This knob locks an upper plastic tray to a lower one by a quarter turn and stays with the upper tray when open. Heights are in millimetres below its underside in the locked position.

A 17 mm coil spring pushes up on the underside with 31 N, and 33 N as the lock passes its crest. The upper tray's hub ends at 1. Its keyhole is 8.3 across with a 3.3 slot, 14.8 long; the open knob, 1.3 higher, is caught by notches at 11.1. The lower tray's keyhole is 8.8 with a 3.8 slot, also 14.8 long, and its locking ramps end at 19.8. With the knob open, the upper tray may stand on a bench, whose surface is then at 22. Fingers turn it, in a laboratory at 4 to 40 °C. Make 3,000 a year.

Two surfaces slide under spring load here, so I choose acetal, which runs well on the trays' plastic. The 8 mm stem has 0.15 mm of play all round in the upper keyhole. Two pairs of 3 mm round arms cross it, 13.6 mm over their tips: ears at 13.9 mm that catch in the upper tray, and lugs at 21.3 mm that run on the lower ramps.

At the crest each lug carries 16.5 N. Taken at its tip, 2.8 mm from the stem, that bends it to 16.5 x 2.8 / 2.65 = 17 MPa, which acetal bears easily.

The stem is 23 mm long, so when open it ends 0.3 mm above the bench. A 4 mm bore keeps its wall near 2 mm. An 18 mm disc covers the spring, and a bar 27.6 mm long and 4 mm thick gives the fingers leverage. The mould parts through the bar and stem, with one slide for the bore.

The model, in build123d:

```python
"""Knob."""

import math
from build123d import *

DRAFT = 1
FINE_DRAFT = 0.5
ON_FLOOR = (Align.CENTER, Align.CENTER, Align.MIN)


def lean(height, angle=DRAFT):
    """How far a drafted face draws back over its height."""
    return height * math.tan(math.radians(angle))


LEAD_IN = 0.6
KNOB_D = 18
KNOB_BASE = 3
BAR_L, BAR_T, BAR_H, BAR_R = 27.6, 4, 10, 5.5
STEM_D, STEM_BORE, STEM_L, BORE_L = 8, 4, 23, 23.5  # the open stem ends above the bench
LUG_D, LUG_SPAN, LUG_DROP, EAR_DROP = 3, 13.6, 21.3, 13.9  # lugs lock under the lower tray's ramps, ears hold the knob in the upper tray


def turned(*points):
    """A solid of revolution about z from (radius, height) points."""
    with BuildPart() as part:
        with BuildSketch(Plane.XZ):
            Polygon(*points, align=None)
        revolve(axis=Axis.Z)
    return part.part


def post(d, z0, z1, angle=DRAFT):
    """A drafted round post or hole that is d across at z0 and narrows toward z1."""
    return turned((0, z0), (d / 2, z0), (d / 2 - lean(abs(z1 - z0), angle), z1), (0, z1))


def stem_bore():
    return post(STEM_BORE, -STEM_L, BORE_L - STEM_L, FINE_DRAFT)


with BuildPart() as bar:
    with BuildSketch(Plane.XZ) as side:
        Rectangle(BAR_L, BAR_H, align=(Align.CENTER, Align.MIN))
        fillet(side.vertices().group_by(Axis.Y)[-1], BAR_R)
    extrude(amount=BAR_T / 2, both=True)
    fillet([e for e in bar.edges() if abs(e.center().Y) > 1 and e.center().Z > 1], LEAD_IN)
with BuildPart() as part:
    Cylinder(KNOB_D / 2, KNOB_BASE, align=ON_FLOOR)
    fillet(part.edges().sort_by(Axis.Z)[-1], KNOB_BASE / 2)
    add(bar.part)
    fillet([e for e in part.edges().filter_by(Axis.X) if abs(e.center().Z - KNOB_BASE) < 0.01], LEAD_IN)
    add(post(STEM_D, 0, -STEM_L, 0))
    chamfer(part.edges().sort_by(Axis.Z)[0], LEAD_IN)
    with BuildSketch(Plane.XZ):
        with Locations((0, -EAR_DROP), (0, -LUG_DROP)):
            Circle(LUG_D / 2)
    extrude(amount=LUG_SPAN / 2, both=True)
    add(stem_bore(), mode=Mode.SUBTRACT)

result = part.part
```
